This is the rear wall of a welded hood that covers the electrics on a robot's deck. Cable looms run through it to a mast behind, and the hood must lift off while they stay plugged in. Datum: deck top, middle of the wall.

- The hood is 500 mm wide. Its 2 mm aluminium side walls end against this wall's inner face; the bend at their foot has a 4 mm outside radius.
- A sloping lid rim rests on the top edge, 222 mm high.
- Two looms pass at 70 mm to each side, 45 mm high. Each has a rubber entry that stands on the deck, with a groove 40 mm wide for a 2 mm wall and a round top.
- The mast stands 10 mm behind.
- Drips and damp air; hands touch the outside.
- Needed: 50 a year.

A closed hole would trap the looms, so the wall gets two notches that are open at the bottom. Each is 40 mm wide with a round top, centred 45 mm up, and slides down the groove of its rubber entry. Lifting the hood frees both looms at once.

The rest is a flat plate, 500 mm wide and 222 mm high. It covers the ends of the side walls, and its lower corners have a 4 mm radius to follow their bends. With only 10 mm to the mast there is no call for flanges: side walls and rim hold this wall on three edges.

It is laser-cut from 2 mm 5052-H32, which suits the groove and welds to the aluminium sides. The router breaks the outer face's edges by 0.3 mm, because hands meet them. Powder coat follows when the hood is welded.

The part in CadQuery (millimetres):

```python
"""Hood rear."""

import math

import cadquery as cq

ENTRY_HOLE = 40
SHEET = 2
EDGE_BREAK = 0.3  # on the open cut edges of sheet pieces that are too large to tumble
HOOD_W, HOOD_Y, HOOD_CREST, HOOD_TAIL = 500, 480, (-415, 366), 228
LID_GAP = 2
WAY_Z = 45
REAR_WAY_XS = (-70, 70)


def hood_height(depth, y):
    """Height at y of the line that runs depth under the lid's top, between crest and tail."""
    slope = (HOOD_TAIL - HOOD_CREST[1]) / (HOOD_Y - HOOD_CREST[0])
    return HOOD_TAIL + slope * (y - HOOD_Y) - depth * math.hypot(1, slope)


RIM_DEPTH = 2 * SHEET + LID_GAP
height = hood_height(RIM_DEPTH, HOOD_Y - SHEET)

ways = (
    cq.Workplane("XZ")
    .pushPoints([(x, 0) for x in REAR_WAY_XS])
    .slot2D(2 * WAY_Z + ENTRY_HOLE, ENTRY_HOLE, 90)
    .extrude(SHEET)
)

wall = (
    cq.Workplane("XZ")
    .rect(HOOD_W, height, centered=(True, False))
    .extrude(SHEET)
    .edges("|Y")
    .edges("<Z")
    .fillet(2 * SHEET)
    .cut(ways)
    .faces(">Y")
    .edges()
    .chamfer(EDGE_BREAK)
)

result = wall
```
